Each of a toy quadcopter's four arms carries a motor and folds down flush into the egg-shaped body (half axes 25 mm across, 32 mm up). Radii are from the egg's centre line, heights from its middle, with the arm folded. It turns through 86° on a 1.2 mm pin at radius 15.4, height 21.4, in a slot 9.6 mm wide there and 10 mm at height 0. Open, it stops against the cap above and a ledge 1.7 mm under the pin, whose edge is at radius 13.2. A torsion spring with a coil 2.6 mm wide sits on the pin. The motor, a 7 x 15 mm can with two 0.55 mm leads at its rear, lies radially at height -5.3, shaft inward, its rear at radius 22.9. A catch tooth at radius 11.55, its top at height -24.4, must hold the folded tip. Thrust is 0.134 N; a bad landing puts 6 N on the tip. 240,000 a year.

With the motor lying radially, its sleeve sets the mould's direction: the arm is injection moulded in ABS and pulled along the sleeve, with side cores for the 1.4 mm pin holes.

It is a channel 9 mm wide at the crown, with a 0.95 mm skin and 1.1 mm side walls, about 3 mm deep at mid-length, so a thin strip resists bending. Two cheeks straddle the spring. A heel on each reaches 3.2 mm inward of the pin when open and lands on the ledge, so ledge and cap share the stop as a couple.

The sleeve holds 8.3 mm of the can. Its bore is 7.04 mm and clears the can; three crush ribs at 6.9 mm grip it. The sleeve is slit, and the leads leave through the slit into a channel between two ribs, where a 1 mm gap pinches them. At the tip a barb reaches down to height -24.9 and overlaps the tooth by 0.5 mm.

The part in build123d (millimetres):

```python
"""Arm."""

import functools
import math
from build123d import *

EGG_R, EGG_H = 25, 32  # half axes of the skin
WALL = 0.95
DRAFT = 0.55
TAPER = math.tan(math.radians(DRAFT))
CAP_Z = 22  # cap seam
ARM_ANGLES = (225, 315, 45, 135)  # front left, front right, rear right, rear left
HINGE_R, SWING = 15.4, 86
PIN_D, PIN_L = 1.2, 14  # ISO 2338
CHEEK_R = 2.4
CHEEK_GAP = 5.2
CHEEK_BORE = 1.4
CHEEK_Z = 15.8
CREASE_Z, CREASE_STEP, KNEE_BLEND = 23.7, 0.06, 10  # under the crease of the open arm the cheeks stand proud
HEEL_DROP, HEEL_END, HEEL_TOP = 1.7, 3, (3.2, 1.2)  # inward from the pin and under it
ARM_W, ARM_SIDE, ARM_ROUND = 9, 1.1, 0.4
ARM_EDGE = (21.9, 28.9)  # half axes of the side walls' free edge
ARM_TIP = [(12.9, -24.4), (15.9, -26.7)]  # end face
TONGUE_W, TONGUE_Z = 4.2, (-24.2, -23)
HOOK_NOSE, HOOK_FACE, HOOK_Z, NOTCH_ANGLE = 10.2, 11.2, -24.9, 3  # the tip's notch reaches the barb's face
RIB_T, RIB_H, LEAD_WAY, LEAD_RIB_END = 1.05, 1.3, 2.1, 11.5
LEAD_GRIP, LEAD_GRIP_Z = (1, 2), 1.5  # width and length of the pinch that relieves the leads
MOTOR_Z, MOTOR_SEAT = -5.3, 22.9
SLEEVE_D, SLEEVE_BORE, SLEEVE_GRIP, SLEEVE_END, SLEEVE_LIP = 8.95, 7.04, 2.9, 14.6, 5.7  # slit sleeve for a 7 mm can
CRUSH_D, CRUSH_W, CRUSH_ANGLE = 6.9, 0.3, 40  # the can is pressed in on three crush ribs, one on each side of the slit and one opposite
SLEEVE_RIB, SLEEVE_RIB_ANGLE, LEDGE_GAP = 5.1, 32, 5
CROSS_Z, CROSS_L, CROSS_ANGLE = -15.6, 14.5, 28  # ribs behind the tip
ARM_WINDOW, ARM_WINDOW_Z = (3.8, 2), -1.4
HINGE_Z = CAP_Z - PIN_D / 2
FAR = 30  # beyond the skin
SECTION = Plane(origin=(0, 0, 0), x_dir=(1, 0, 0), z_dir=(0, -1, 0))  # radius and height


def on_ellipse(z, r=EGG_R, h=EGG_H):
    return r * math.sqrt(1 - (z / h) ** 2)


def prism(plane, outline, start, end):
    """An outline on a plane, extruded from start to end along the plane's normal."""
    with BuildPart() as solid:
        with BuildSketch(plane.offset(start)):
            Polygon(*outline, align=None)
        extrude(amount=end - start, dir=plane.z_dir)
    return solid.part


def block(xs, ys, zs):
    """A box between two values on each axis."""
    return Solid.make_box(*(abs(b - a) for a, b in (xs, ys, zs)), Plane((min(xs), min(ys), min(zs))))


def turned(outline):
    """An outline of (radius, height), revolved about z."""
    with BuildPart() as solid:
        with BuildSketch(SECTION):
            Polygon(*outline, align=None)
        revolve(axis=Axis.Z)
    return solid.part


def post(x, y, d, start, end):
    """A round post or core pin of diameter d at start, which grows by the draft toward end."""
    grown = d / 2 + abs(end - start) * TAPER
    return turned([(0, start), (d / 2, start), (grown, end), (0, end)]).moved(Location((x, y, 0)))


@functools.cache
def egg(inset=0):
    """The skin, or a surface that lies inset below it, as a solid."""
    with BuildPart() as solid:
        Sphere(EGG_R - inset, rotation=(0, 90, 0))
        scale(by=(1, 1, (EGG_H - inset) / (EGG_R - inset)), about=(0, 0, 0))
    return solid.part.rotate(Axis.Z, ARM_ANGLES[2])


def pin_room(d, length):
    return Solid.make_cylinder(d / 2, length, Plane((HINGE_R, -length / 2, HINGE_Z), z_dir=(0, 1, 0)))


def opened():
    """Swings an arm from folded to open."""
    return Location((HINGE_R, 0, HINGE_Z)) * Location((0, 0, 0), (0, -SWING, 0)) * Location((-HINGE_R, 0, -HINGE_Z))


def heel(grow=0):
    """Top, tip and root of the heel on the folded arm, or of its outline grown about the pin."""
    points = [HEEL_TOP, (HEEL_END, HEEL_DROP), (math.sqrt(CHEEK_R ** 2 - HEEL_DROP ** 2), HEEL_DROP)]
    return [about_hinge(math.hypot(inward, under) + grow, 180 + math.degrees(math.atan2(under, inward)) - SWING) for inward, under in points]


def about_hinge(r, angle):
    return HINGE_R + r * math.cos(math.radians(angle)), HINGE_Z + r * math.sin(math.radians(angle))


def arm_side(closing):
    """The arm seen from the side: heel, cheek, free edge of the side walls and tip, closed through the given points."""
    edge = lambda z: (on_ellipse(z, *ARM_EDGE), z)
    corner = (ARM_TIP[0][0], -on_ellipse(ARM_TIP[0][0], *ARM_EDGE[::-1]))
    with BuildSketch(SECTION) as side:
        with BuildLine():
            Polyline(*heel())
            ThreePointArc(heel()[-1], about_hinge(CHEEK_R, 180), about_hinge(CHEEK_R, 225))
            Line(about_hinge(CHEEK_R, 225), edge(CHEEK_Z - 1))
            Spline(*[edge(z) for z in (CHEEK_Z - 1, 10, 5, 0, -5, -10, -14, -18, -21)], corner)
            Polyline(corner, *ARM_TIP, *closing, heel()[0])
        make_face()
        fillet(side.vertices().sort_by_distance(edge(CHEEK_Z - 1))[0], KNEE_BLEND)
    return side.sketch


def arm_slab(width, way, zs):
    """Between two faces that are width apart at the skin's crown and part (way 1) or close (-1) by the draft toward the centre."""
    half = lambda x: width / 2 + way * (EGG_R - x) * TAPER
    return prism(Plane.XY, [(5, -half(5)), (FAR, -half(FAR)), (FAR, half(FAR)), (5, half(5))], *zs)


def root_gap():
    """Room between the cheeks, where the skin ends."""
    return prism(SECTION, [(HINGE_R - 4, HINGE_Z - 4), about_hinge(4, 45), (HINGE_R - 4, HINGE_Z + 4)], -ARM_W, ARM_W) & arm_slab(CHEEK_GAP, 1, (0, FAR))


def hook_way(low, high):
    """Wedge that widens outward from the barb's face."""
    near, far = TONGUE_W / 2, TONGUE_W / 2 + (FAR - HOOK_FACE) * math.tan(math.radians(NOTCH_ANGLE))
    return prism(Plane.XY, [(HOOK_FACE, -near), (FAR, -far), (FAR, far), (HOOK_FACE, near)], low, high)


def hook_notch():
    """Opening in the tip through which the barb's face is moulded."""
    low = TONGUE_Z[0]
    return prism(SECTION, [(0, low - HOOK_FACE * 2 * TAPER), (FAR + 1, low + (FAR + 1 - HOOK_FACE) * 2 * TAPER), (FAR + 1, -FAR), (0, -FAR)], -ARM_W, ARM_W) & hook_way(-FAR - 1, 0)


def sleeve_bore(d):
    """A bore along z from the sleeve's mouth to the motor's seat: lead-in, draft and a straight grip of diameter d."""
    r, deep = d / 2, MOTOR_SEAT - SLEEVE_END
    return turned([(0, -1), (r + 0.2, -1), (r + 0.2, 0), (r + (deep - SLEEVE_GRIP) * TAPER, 0.3), (r, deep - SLEEVE_GRIP), (r, deep), (0, deep)])


@functools.cache
def make_arm():
    low, high = TONGUE_Z
    tongue_top = lambda x: (x, high + (x - HINGE_R) * 2 * TAPER)
    sleeve_plane = Plane((SLEEVE_END, 0, MOTOR_Z), x_dir=(0, 1, 0), z_dir=(1, 0, 0))
    with BuildPart() as cheeks:
        add(arm_slab(ARM_W + 2 * CREASE_STEP, 1, (10, 26)))
        add(block((0, FAR), (-ARM_W, ARM_W), (0, CREASE_Z)).moved(opened().inverse()), mode=Mode.INTERSECT)
        add(egg(ARM_ROUND + 0.1), mode=Mode.INTERSECT)
    with BuildPart() as outside:
        add(egg())
        add(arm_slab(ARM_W, 1, (-28, 26)), mode=Mode.INTERSECT)
        fillet([e for e in outside.edges() if e.length > 40 and e.geom_type != GeomType.LINE and abs(e.center().Y) > 1], ARM_ROUND)
        add(cheeks.part)
        extrude(arm_side([(FAR, ARM_TIP[1][1]), (FAR, 15), about_hinge(CHEEK_R + 0.15, 58), about_hinge(CHEEK_R, 90)]), amount=ARM_W, both=True, mode=Mode.INTERSECT)
    with BuildPart() as ribs:
        with BuildSketch(Plane.YZ.offset(10)):
            for side in (-1, 1):
                with Locations((side * (LEAD_WAY + RIB_T) / 2, MOTOR_Z + 4)):  # channel for the leads
                    Rectangle(RIB_T, LEAD_RIB_END - MOTOR_Z - 4, align=(Align.CENTER, Align.MIN))
                with Locations((side * (LEAD_GRIP[0] + RIB_T) / 2, LEAD_GRIP_Z)):
                    Rectangle(RIB_T, LEAD_GRIP[1], align=(Align.CENTER, Align.MIN))
                with Locations((0, CROSS_Z)):
                    Rectangle(RIB_T, CROSS_L, rotation=side * CROSS_ANGLE)
        extrude(amount=FAR)
        add(egg(WALL + RIB_H), mode=Mode.SUBTRACT)
    with BuildPart() as sleeve:
        add(post(0, 0, SLEEVE_D, 0, EGG_R - SLEEVE_END).moved(Location(sleeve_plane)))
        lips, stiffener = (LEAD_WAY + 2 * RIB_T + 0.1, SLEEVE_LIP), (RIB_T + 0.1, SLEEVE_RIB)
        for size, angle in ((lips, 0), (stiffener, 180 - SLEEVE_RIB_ANGLE), (stiffener, 180 + SLEEVE_RIB_ANGLE)):
            with BuildSketch(sleeve_plane):
                Rectangle(*size, rotation=angle, align=(Align.CENTER, Align.MIN))
            extrude(amount=EGG_R - SLEEVE_END, taper=-DRAFT)
        add(egg(WALL * 0.7), mode=Mode.INTERSECT)
        add(arm_slab(ARM_W, 1, (-28, 26)), mode=Mode.INTERSECT)  # flush with the arm's sides
    with BuildPart() as bore:
        add(sleeve_bore(SLEEVE_BORE))
        with BuildSketch():
            for angle in (-CRUSH_ANGLE, CRUSH_ANGLE, 180):
                Rectangle(CRUSH_W, SLEEVE_D, rotation=angle, align=(Align.CENTER, Align.MIN))
        extrude(amount=FAR, both=True, mode=Mode.SUBTRACT)
        add(sleeve_bore(CRUSH_D))
    with BuildPart() as room:
        add(arm_slab(ARM_W - 2 * ARM_SIDE, 1, (low, CHEEK_Z)))
        add(prism(SECTION, [tongue_top(0), tongue_top(FAR), (FAR, FAR), (0, FAR)], -ARM_W, ARM_W), mode=Mode.INTERSECT)
        add(arm_slab(CHEEK_GAP, 1, (CHEEK_Z - 1, 26)))
        add([ribs.part, sleeve.part], mode=Mode.SUBTRACT)
        add(bore.part.moved(Location(sleeve_plane)))
        with BuildSketch(sleeve_plane.offset(MOTOR_SEAT - SLEEVE_END)):  # room behind the motor, between its two ledges
            Circle(CRUSH_D / 2)
            Rectangle(LEDGE_GAP, SLEEVE_BORE + 1, mode=Mode.INTERSECT)
        extrude(amount=3)
        add(arm_slab(LEAD_WAY - 0.06, 1, (MOTOR_Z, MOTOR_Z + SLEEVE_LIP + 0.5)))
        add(egg(WALL), mode=Mode.INTERSECT)
    with BuildPart() as arm:
        add([outside.part, sleeve.part])
        add(room.part, mode=Mode.SUBTRACT)
        with BuildSketch(SECTION) as hook:
            Polygon(tongue_top(15), tongue_top(HOOK_NOSE), (HOOK_NOSE, low + 0.1), (HOOK_FACE - 0.35, HOOK_Z), (HOOK_FACE, HOOK_Z), (HOOK_FACE, low), (15, low), align=None)
            fillet(hook.vertices().group_by(Axis.X)[0], 0.5)
        extrude(amount=TONGUE_W / 2, both=True)
        add([hook_notch(), root_gap(), pin_room(CHEEK_BORE, PIN_L)], mode=Mode.SUBTRACT)
        with BuildSketch(Plane.YZ.offset(EGG_R - WALL - 0.25)):
            with Locations((0, ARM_WINDOW_Z)):
                RectangleRounded(*ARM_WINDOW[::-1], 0.6)
        extrude(amount=2, mode=Mode.SUBTRACT)
    return arm.part


result = make_arm()
```
